This plate is the deck of a small racing quadcopter, and everything else hangs on it. Measure from its centre, x across and y along.

Four arms lie under it on the 45 degree diagonals. An M3 screw comes up through each at (±18.4, ±18.4) and needs a thread here. So do two M3 screws at (0, ±13), which hold a slotted plate underneath. Four 5 mm posts stand on it at (±10, ±25.5), each held by an M3 screw from below. Four M3 board screws pass up at (±10, ±10). Leads must get through at the middle and at both ends.

In flight each arm pushes up at the plate's outer edge with about 80 N, while its screw pulls down with 70 N. A crash can bring 550 and 450 N. Mass matters. We need 500 a year.

The plate is routed from 2 mm carbon fibre and epoxy laminate, a 0/90 sheet turned 45 degrees so that its fibres run along the arms. Two millimetres hold too little thread, so the six threads are press nuts, set from above so that each screw draws its nut down onto the plate. Their holes are reamed to 4.17 mm for a 4.2 mm shank, a light press that won't split laminate. They have a 0.2 mm lead-in, and their centres keep 4.8 mm from every edge.

Four lobes reach out about 5.5 mm past the arm screws to hold the arms down. In flight, 80 × 5.5 = 440 N mm on about 13 mm of net width gives about 50 MPa. The crash load gives nearly seven times that: 550 × 5.5 = 3025 N mm, or about 350 MPa. Phenolic won't bear it and serves for fit samples only. The carbon and epoxy sheet must be bought to bear at least 550 MPa in bending along its fibres, which leaves a factor of about 1.6.

The other eight holes are 3.2 mm. An 18.4 x 16.4 mm window in the middle and two of 11 x 7 mm at the ends pass leads and save mass.

CAD program (CadQuery, mm):

```python
"""Middle plate."""

import math

import cadquery as cq

PLATE_T = 2
ARM_ANGLE = 45
ARM_SCREW_R = 26
CENTRE_SCREW_Y = 13
STANDOFF_X, STANDOFF_Y = 10, 25.5
STACK_PITCH = 20  # 20 x 20 board stack, on M3 screws
M3_CLEAR = 3.2
NUT_SHANK_D = 4.2
NUT_HOLE_D, NUT_LEAD_IN = NUT_SHANK_D - 0.03, 0.2  # reamed for a light press, which laminate bears; its centre keeps 4.8 from every edge
MIDDLE_EDGE = [(14.5, 4, 2), (25.3, 20, 4.6), (12.7, 29.6, 4)]
MIDDLE_WINDOW = [(9.2, 5, 2), (2.5, 8.2, 4)]
END_WINDOW_W, END_WINDOW_L, END_WINDOW_Y, END_WINDOW_R = 11, 7, 23.5, 2


def quarters(x, y):
    return [(x, y), (-x, y), (-x, -y), (x, -y)]


def on_arm(along):
    """A point of the arm towards +x and +y, in the plate's plan."""
    angle = math.radians(ARM_ANGLE)
    return along * math.cos(angle), along * math.sin(angle)


ARM_SCREWS = quarters(*on_arm(ARM_SCREW_R))
CENTRE_SCREWS = [(0, CENTRE_SCREW_Y), (0, -CENTRE_SCREW_Y)]
STANDOFFS = quarters(STANDOFF_X, STANDOFF_Y)
STACK = quarters(STACK_PITCH / 2, STACK_PITCH / 2)


def both_sides(half):
    """The corners of a half on +x, then those of its mirror image."""
    return half + [(-x, *rest) for x, *rest in reversed(half) if x]


def four_sides(quarter):
    return both_sides([(x, -y, r) for x, y, r in reversed(quarter)] + quarter)


def outline(corners):
    """A plate with straight sides, each corner rounded to its own radius."""
    shape = cq.Workplane("XY").polyline([c[:2] for c in corners]).close().extrude(PLATE_T)
    for x, y, radius in corners:
        if radius:
            corner = cq.selectors.NearestToPointSelector((x, y, PLATE_T / 2))
            shape = shape.edges(corner).fillet(radius)
    return shape


end_windows = (
    cq.Workplane("XY")
    .pushPoints([(0, END_WINDOW_Y), (0, -END_WINDOW_Y)])
    .rect(END_WINDOW_W, END_WINDOW_L)
    .extrude(PLATE_T)
    .edges("|Z")
    .fillet(END_WINDOW_R)
)

plate = outline(four_sides(MIDDLE_EDGE)).cut(outline(four_sides(MIDDLE_WINDOW))).cut(end_windows)

result = (
    plate.faces(">Z")
    .workplane(origin=(0, 0, PLATE_T))
    .pushPoints(ARM_SCREWS + CENTRE_SCREWS)
    .cskHole(NUT_HOLE_D, NUT_HOLE_D + 2 * NUT_LEAD_IN, 90)
    .faces(">Z")
    .workplane(origin=(0, 0, PLATE_T))
    .pushPoints(STANDOFFS + STACK)
    .hole(M3_CLEAR)
)
```
